This part closes the top of a flat oval air cylinder, guides and seals its rod, and lets in the air that drives the piston down. Heights are from the liner's upper end, distances from the rod's axis.

- Liner: bore 111 x 50 mm, outside 116 x 55 mm. A gasket of the same outline is squeezed to 1.2 mm on top of it.
- Housing: a pocket 116.4 x 55.2 mm with its ceiling at 14.8 mm; the ceiling's end corners are rounded to 3.3 mm. Above it there is room within 19 mm of the axis.
- A fork on the rod comes down to 41.6 mm. The piston rises to 7.8 mm below the liner's end.
- Rod: 20 mm, with a bronze guide 20 x 28 x 25 mm and a lip seal 20 x 28 x 5 mm.
- Air: an 8 mm tube at height 7.3 mm, along the oval's length, ending 52 mm from the axis.
- Pressure: 8 bar. Quantity: 200 a year.

At 8 bar the air lifts the head with (5,013 - 314) mm² x 0.8 = 3.8 kN. The housing's ceiling can take that, so the head needs no screws: a 13.6 mm flange fills the height between gasket and ceiling. A 3.3 mm bevel keeps it off the pocket's rounded corners: the flange's top ends 54.7 mm from the axis, while the rounding starts at 54.9 mm, which allows for the 0.2 mm of play at each end. With a 2.2 mm bevel the top would reach 55.8 mm, where the rounding already hangs 0.13 mm below the ceiling, and the head would bear on two thin edges. The bevel stays 0.2 mm above the bore of the air tube's socket and only trims the rim of its lead-in.

I mill it from 6061-T6, since the bronze guide takes the wear. Below the flange a 4 mm spigot, 0.3 mm smaller than the bore all round, places the gasket and still stays about 5 mm from the piston.

Guide and seal need 30.2 mm of depth, more than the flange has, so a 36 mm boss rises round the rod. It stops 1.8 mm short of the fork. Both sit in one 28 mm bore, made from the top in one cut, with the seal underneath on the pressure side.

The air tube enters a reamed 8 mm socket, 6 mm deep. A 4 mm passage leads on to a 6 mm hole that opens through the spigot into the cylinder.

The part in FreeCAD (millimetres):

```python
"""Cylinder head. z = 0 is the flange's underside, 1.2 mm above the liner's upper end."""

import math
import FreeCAD as App
import Part
from FreeCAD import Vector

AFT = Vector(1, 0, 0)
DOWN = Vector(0, 0, -1)
UP = Vector(0, 0, 1)


def tan(a):
    return math.tan(math.radians(a))


DRILL_POINT = 118
LEAD = 0.4
REAM_ROOM = 0.7


# Hole shapes have their mouth at the origin and run along +z.
def drilled(d, depth):
    r = d / 2
    point = Part.makeCone(r, 0, r / tan(DRILL_POINT / 2), Vector(0, 0, depth))
    return Part.makeCylinder(r, depth).fuse(point)


def bored(d, depth, lead=0.5):
    r = d / 2
    return Part.makeCylinder(r, depth).fuse(Part.makeCone(r + lead, r, lead))  # chamfer at the mouth


def reamed(d, depth, lead=LEAD, allowance=0.2):
    core = round(d - allowance, 1)
    pilot = Part.makeCylinder(core / 2, depth + REAM_ROOM)  # the hole under a reamer
    return bored(d, depth, lead).fuse(pilot)


def cleared(d, depth):
    return Part.makeCylinder(d / 2, depth + 0.2)


BORE_L = 111
BORE_W = 50
LINER_WALL = 2.5
LINER_OL, LINER_OW = BORE_L + 2 * LINER_WALL, BORE_W + 2 * LINER_WALL
HEAD_T, HEAD_SPIGOT, HEAD_BEVEL, HEAD_BOSS_D, HEAD_TOP, HEAD_PORT_Z, HEAD_VENT_X = 13.6, 4, 3.3, 36, 38.6, 6.1, -42
GUIDE_D = 28
GUIDE_L = 25
ROD_SEAL_ROOM = 5.2
ROD_D = 20
PISTON_GAP = 0.3
TRANSFER_D = 8
TRANSFER_SOCKET = 6

# Each hole: its mouth, the way in and its shape
HEAD_HOLES = {
    "guide and seal seat": (Vector(0, 0, HEAD_TOP), DOWN, bored(GUIDE_D, GUIDE_L + ROD_SEAL_ROOM)),
    "rod passage": (Vector(0, 0, -HEAD_SPIGOT), UP, cleared(ROD_D + 0.5, HEAD_SPIGOT + HEAD_TOP - GUIDE_L - ROD_SEAL_ROOM)),
    "air passage into the bore": (Vector(HEAD_VENT_X, 0, -HEAD_SPIGOT), UP, drilled(6, HEAD_SPIGOT + HEAD_PORT_Z + 2)),
    "transfer tube socket": (Vector(-LINER_OL / 2, 0, HEAD_PORT_Z), AFT, reamed(TRANSFER_D, TRANSFER_SOCKET)),
    "air passage from the socket": (Vector(-LINER_OL / 2, 0, HEAD_PORT_Z), AFT, drilled(4, LINER_OL / 2 + HEAD_VENT_X)),
}


def slot(length, width):
    """A face with round ends, centred on the origin."""
    r = width / 2
    x = length / 2 - r
    return Part.Face(Part.Wire([
        Part.LineSegment(Vector(-x, -r, 0), Vector(x, -r, 0)).toShape(),
        Part.Arc(Vector(x, -r, 0), Vector(x + r, 0, 0), Vector(x, r, 0)).toShape(),
        Part.LineSegment(Vector(x, r, 0), Vector(-x, r, 0)).toShape(),
        Part.Arc(Vector(-x, r, 0), Vector(-x - r, 0, 0), Vector(-x, -r, 0)).toShape(),
    ]))


def drill(part, holes):
    for at, way, shape in holes.values():
        shape.Placement = App.Placement(at, App.Rotation(UP, way))
        part = part.cut(shape)
    return part


flange = slot(LINER_OL, LINER_OW).extrude(Vector(0, 0, HEAD_T))
top_edges = [e for e in flange.Edges if e.CenterOfMass.z > HEAD_T - 0.01]
flange = flange.makeChamfer(HEAD_BEVEL, top_edges)  # clears the pocket's rounded corners

# spigot in the liner
spigot = slot(BORE_L - 2 * PISTON_GAP, BORE_W - 2 * PISTON_GAP).extrude(Vector(0, 0, -HEAD_SPIGOT))
boss = Part.makeCylinder(HEAD_BOSS_D / 2, HEAD_TOP)

part = flange.fuse(spigot).removeSplitter()
part = part.fuse(boss).removeSplitter()

result = drill(part, HEAD_HOLES).removeSplitter()
Part.show(result)
```
